Behind the suction mouth of a small floor robot, grit slips past under the body. Design the lip that stops it and keeps it in the air stream.

It hangs through a slot of 64.6 x 1.6 mm in the robot's floor plate. The plate's underside is 6 mm above the floor and its top 7.3 mm. From above, a clamp bar presses along the slot's centre line; its edge is 59.4 mm long and 1.3 mm wide, and ends 1.3 mm above the plate's top. On that top there is room for 66 mm along the slot, 3.3 mm ahead of its centre line and 3.4 mm behind.

The robot moves at 0.22 m/s over hard floors, dry or damp, and crosses steps of 1 mm. The lip must not add drag on a flat floor. We need 200,000 a year.

The lip has to pass over a 1 mm step but clear a flat floor, so it is soft and ends 0.4 mm above the floor. I mould it in TPE, which needs no curing and comes out of a plain two-plate mould with head and blade in one.

The blade is 64 mm long and 1.2 mm thick at the top, which leaves 0.2 mm on each side in the slot. It tapers by 1.5 degrees a side to about 0.8 mm at the tip. That frees it from the mould and makes the tip more flexible. 5.6 mm of it hangs free below the plate.

A flat head of 65.5 x 4.4 mm carries it on the plate. At 1.5 mm it is 0.2 mm thicker than the gap under the clamp bar, so it is squeezed and can't rattle or lift. The bar's edge is narrower than the slot, so it also pushes the blade down, by up to 0.2 mm. The tip then still clears the floor by at least 0.2 mm. The head overlaps the slot by 1.4 mm along each long side, and fits the room on the plate.

The model, in build123d:

```python
"""Scraper lip. A soft blade just clear of the floor, hanging from a flat head.

z = 0 is the floor and +y is forward. The slot's centre line lies at y = -6.5.
"""

from build123d import *

WALL = 1.5
DRAFT = 1.0
FLOOR = 6
DECK = FLOOR + 1.3
SCRAPER_Y = -6.5
SCRAPER_W = 64
SCRAPER_T = 1.2


def oblong(w, h, r=0.0, *places):
    with BuildSketch() as sketch:
        with Locations(*(places or [(0, 0)])):
            RectangleRounded(w, h, r) if r else Rectangle(w, h)
    return sketch.sketch


def rise(shape, z0, z1, draft=DRAFT, mode=Mode.ADD):
    """Extrudes a sketch from z0 up or down to z1, narrowing by the draft."""
    faces = [f if f.normal_at().Z > 0 else -f for f in shape.faces()]
    prism = extrude(faces, abs(z1 - z0), taper=draft, mode=Mode.PRIVATE)
    prism = Pos(0, 0, z0) * (prism if z1 > z0 else prism.mirror(Plane.XY))
    if BuildPart._get_context() and mode != Mode.PRIVATE:
        add(prism, mode=mode)
    return prism


with BuildPart() as part:
    rise(oblong(SCRAPER_W + 1.5, 4.4, 0.5, (0, SCRAPER_Y)), DECK, DECK + WALL, 0)
    rise(oblong(SCRAPER_W, SCRAPER_T, 0, (0, SCRAPER_Y)), DECK, 0.4, 1.5)

result = part.part
```
